- Keeps a spray hose straight beside the tube from which a drone's atomizer hangs.
- Datum: the tube's axis; z = 0 at the lower edge of the bracket above.
- Tube: 30 mm outside.
- Hose: 12 mm outside, parallel to the tube, 27 mm from its axis toward +x. It must still slide through when it is changed.
- An M4 thread in the tube's wall on the -x side, at z = -46.5.
- The atomizer's housing begins at z = -90.
- It stands in the downwash of a rotor, wet with pesticide and fertiliser.
- Two a craft, 800 a year.

Seen from above, the guide is two rings joined by a bridge, and nothing changes along its length. That is an extrusion: one die in 6063-T6, then saw, drill one hole and anodise. A moulding would need two long cores for the same shape.

The larger ring has a 30.3 mm bore and slips over the tube. The smaller one is 13.5 mm, so the hose slides with 0.75 mm all round. Both have 1.6 mm walls, and a bridge 2.4 mm thick closes the short gap between them.

I cut it 77 mm long, which holds most of the free hose against the downwash and still leaves room at both ends of the 90 mm space. A single M4 screw at mid-length, on the side away from the hose, stops it from turning or sliding.

The model, in CadQuery:

```python
"""Hose guide. Here z = 0 is the axis of the drone's arm, 88 mm above the bracket's lower edge."""

import cadquery as cq

STALK_D = 30
HOSE_D = 12
HOSE_OFF = 27
GUIDE_Z, GUIDE_WALL = (-96, -173), 1.6
CLEAR = {3: 3.4, 4: 4.5, 5: 5.5, 6: 6.6, 8: 9}

rings = [(0, STALK_D / 2 + 0.15), (HOSE_OFF, HOSE_D / 2 + 0.75)]
height = GUIDE_Z[0] - GUIDE_Z[1]
base = cq.Workplane("XY", origin=(0, 0, GUIDE_Z[1]))

guide = base.box(HOSE_OFF, 2.4, height, centered=(False, True, False))
for x, r in rings:
    guide = guide.union(base.center(x, 0).circle(r + GUIDE_WALL).extrude(height))
for x, r in rings:
    guide = guide.cut(base.center(x, 0).circle(r).extrude(height))

# Screw hole through the wall opposite the hose
screw_hole = (
    cq.Workplane("YZ", origin=(0, 0, sum(GUIDE_Z) / 2))
    .circle(CLEAR[4] / 2)
    .extrude(-STALK_D)
)

result = guide.cut(screw_hole)
```
